Please design the left-hand guide for a coffee brewer's sliding filter chamber. Measure x to the left from the chamber's axis, y back from that axis in its home position, and z down from the underside of the head floor.

The chamber hangs by a round rim, 183 mm across and 3 mm thick, whose underside runs at z 5.8. The bowl below the rim is 170 mm across. The chamber is pushed in from the front, often carelessly, and slides right out. Full, it weighs about 2.1 kg, half of it on this guide. Staff also lean on its front handle with up to 50 N towards the rear, 72 mm below the rim, while a stop holds the rim. It must not tip out then.

The head floor is flat up to x 91 and starts at y −77. The guide may reach x 95, and y −90 in front. It gets wet with coffee and is wiped daily. One per machine, 2,000 a year.

A channel does both jobs: its lower lip carries the rim, and its top flange stops the rim from rising when someone leans on the handle. It is bent from 1.2 mm 304.

The web's outer face is at x 94, which leaves 1.3 mm beside the rim. The lip reaches in to x 86, so the rim laps it by 5.5 mm. Leaning on the handle tips the rim and adds about 23 N near the front of its contact with the lip. Even if all 34 N bear on 20 mm of lip, the stress is 34 × 6.8 / 4.8 = 48 MPa. Above the rim there is 1.6 mm of play.

The top flange is 16 mm wide. Its outer part lies beyond the flat of the head floor, and 13 mm remain for spot welds.

At the front the lip runs on 10 mm and is bent down by 4 mm, so a chamber offered too low is led up onto it.

The model, in FreeCAD:

```python
"""Left rail. A channel whose lower lip is bent down at the front to lead the chamber in.

Here x runs to the right from the web's outer face (the brief's x 94), y runs back from the
channel's front end (the brief's y -74), and z runs up from the underside of the head floor.
"""

from math import atan2, cos, sin, tan
import FreeCAD as App
import Part
from FreeCAD import Vector

T = 1.2
BEND = 2 * T
RAIL_L = 186
RAIL_H = 7
RAIL_TOP = 16
RAIL_LIP = 8
LEAD_IN = (10, 4)


def line(start, end):
    return Part.LineSegment(start, end).toShape()


def arc(start, end, centre):
    """The shorter arc from start to end about centre."""
    radius = (start - centre).Length
    middle = (start + end) * 0.5 - centre
    middle = centre + middle * (radius / middle.Length)
    return Part.Arc(start, middle, end).toShape()


def extrude_outline(edges, direction):
    return Part.Face(Part.Wire(edges)).extrude(direction)


lower = Vector(BEND, 0, -RAIL_H + BEND)
upper = Vector(BEND, 0, -BEND)
p = [
    Vector(RAIL_LIP, 0, -RAIL_H),
    Vector(BEND, 0, -RAIL_H),
    Vector(0, 0, -RAIL_H + BEND),
    Vector(0, 0, -BEND),
    Vector(BEND, 0, 0),
    Vector(RAIL_TOP, 0, 0),
    Vector(RAIL_TOP, 0, -T),
    Vector(BEND, 0, -T),
    Vector(T, 0, -BEND),
    Vector(T, 0, -RAIL_H + BEND),
    Vector(BEND, 0, -RAIL_H + T),
    Vector(RAIL_LIP, 0, -RAIL_H + T),
]
rail = extrude_outline(
    [
        line(p[0], p[1]),
        arc(p[1], p[2], lower),
        line(p[2], p[3]),
        arc(p[3], p[4], upper),
        line(p[4], p[5]),
        line(p[5], p[6]),
        line(p[6], p[7]),
        arc(p[7], p[8], upper),
        line(p[8], p[9]),
        arc(p[9], p[10], lower),
        line(p[10], p[11]),
        line(p[11], p[0]),
    ],
    Vector(0, RAIL_L, 0),
)

slope = atan2(LEAD_IN[1], LEAD_IN[0] - BEND)
run = T * tan(slope / 2)
across = Vector(0, -T * sin(slope), T * cos(slope))
tip = Vector(BEND, -LEAD_IN[0], -RAIL_H - LEAD_IN[1])
bend_start = Vector(BEND, -BEND - run * cos(slope), -RAIL_H - run * sin(slope))
bend_centre = Vector(BEND, -BEND + run, -RAIL_H - T)

q = [
    tip,
    bend_start,
    Vector(BEND, -BEND + run, -RAIL_H),
    Vector(BEND, T, -RAIL_H),
    Vector(BEND, T, -RAIL_H + T),
    Vector(BEND, -BEND + run, -RAIL_H + T),
    bend_start + across,
    tip + across,
]
lead = extrude_outline(
    [
        line(q[0], q[1]),
        arc(q[1], q[2], bend_centre),
        line(q[2], q[3]),
        line(q[3], q[4]),
        line(q[4], q[5]),
        arc(q[5], q[6], bend_centre),
        line(q[6], q[7]),
        line(q[7], q[0]),
    ],
    Vector(RAIL_LIP - BEND, 0, 0),
)

result = rail.fuse(lead).removeSplitter()
Part.show(result)
```
